Three cable bundles of 10.5, 19.5 and 14 mm diameter run side by side along a robot arm and have to be gripped without harm to their sleeves. The holder is a steel strap over a flat plate, with a clear space 52 mm wide and 26 high; the strap is 20 mm wide along the cables. The bundles arrive with large plugs already fitted, so they can't be threaded through a closed hole. Pull along the cables is some 30 N. Water, flour and a little oil reach the place. Four per robot make 6,000 a year.

I mould one NBR block for all three bundles, 52 mm wide and 12 long. It is 28 mm high in a 26 mm space, so the strap squeezes it by 2 mm as its screws go down, and that closes the rubber on the cables.

The holes are 10, 19 and 13.5 mm, each half a millimetre under its bundle. They sit at mid-height, with the largest in the middle. The webs between them are 2.2 mm and the outer walls 2.5, which just fits the three across the width.

A slit 1.5 mm wide runs from each hole to the top. The fitter spreads it and lays the bundle in from the side, plug and all. Holes and slits run straight through, so a two-part compression tool forms the block with no loose cores.

The model, in FreeCAD:

```python
"""Clamp insert."""

import math

import FreeCAD as App
import Part
from FreeCAD import Vector

INSERT, INSERT_HOLES = (52, 28, 12), {"signal": (18.5, 10), "power": (1.8, 19), "tool": (-16.7, 13.5)}  # across, diameter
CORNER = 2
SLIT = 1.5

length, width, thickness = INSERT
half = length / 2

# The outline runs in through each slit, round its hole and out again, from +x to -x
edges = []
last = Vector(half, width, 0)
for u, d in INSERT_HOLES.values():
    mouth = width / 2 + math.sqrt((d / 2) ** 2 - (SLIT / 2) ** 2)
    right_top, right = Vector(u + SLIT / 2, width, 0), Vector(u + SLIT / 2, mouth, 0)
    left_top, left = Vector(u - SLIT / 2, width, 0), Vector(u - SLIT / 2, mouth, 0)
    edges += [
        Part.LineSegment(last, right_top).toShape(),
        Part.LineSegment(right_top, right).toShape(),
        Part.Arc(right, Vector(u, width / 2 - d / 2, 0), left).toShape(),
        Part.LineSegment(left, left_top).toShape(),
    ]
    last = left_top
edges += Part.makePolygon([last, Vector(-half, width, 0), Vector(-half, 0, 0), Vector(half, 0, 0), Vector(half, width, 0)]).Edges

body = Part.Face(Part.Wire(edges)).extrude(Vector(0, 0, thickness))

# The four upright outer corners
corners = [e for e in body.Edges
           if abs(abs(e.CenterOfMass.x) - half) < 1e-4 and abs(e.CenterOfMass.z - thickness / 2) < 1e-4]
result = body.makeFillet(CORNER, corners)
Part.show(result)
```
